Each of the two wheels on a portable compressor turns on one of these, so 60,000 are needed a year. The plastic wheel has a 13.4 mm bore and a hub 23.7 mm long, and its middle plane runs 17 mm outside a 3 mm steel plate with a 10.2 mm hole; behind the plate there is room for washers and an M10 nut. The hub's outer face lies 6 mm deep in a round recess 24 mm wide. The wheel must spin freely with the nut fully tight and must not come off, while kerbs load it with 420 N and the floor is often wet.

A tight nut must not pinch the wheel, so the bolt has a shoulder that seats on the plate. It is 13 mm across, for 0.4 mm of play in the bore, and 24.5 mm long, which lets the hub float 0.8 mm endwise. A 20 mm collar keeps the wheel on, and a 15 mm hexagon outside it takes a socket spanner. Both sit in the wheel's recess, and the hexagon stands less than 2 mm out of it, too little for an open-ended spanner.

The M10 thread reaches 22 mm behind the shoulder, enough for plate, washers and nut. A 9 mm neck lets the shoulder sit flat. The weakest section is the thread's core behind it, 8.2 mm across: 420 N × 18.5 mm gives 7.8 Nm, or about 145 MPa in bending.

At this number the bolt is cold-headed from C10C wire in three blows and the thread is rolled, with hardly any waste. An 8 µm zinc coat keeps rust off the running surface.

The part in OpenSCAD (millimetres):

```openscad
// Axle bolt.

$fn = 96;

AXLE_D = 13;
AXLE_L = 24.5;
AXLE_THREAD = 22;
AXLE_AF = 15;

eps = 0.01;

union() {
    rotate_extrude()
        polygon([
            [0, -AXLE_THREAD], [4.2, -AXLE_THREAD], [5, 1 - AXLE_THREAD], [5, -1.5], [4.5, -1.5], [4.5, 0], [AXLE_D / 2, 0],  // M10
            [AXLE_D / 2, AXLE_L], [10, AXLE_L], [10, AXLE_L + 2], [0, AXLE_L + 2],
        ]);

    translate([0, 0, AXLE_L + 2 - eps])
        cylinder(d = 2 * AXLE_AF / sqrt(3), h = 5 + eps, $fn = 6);
}
```
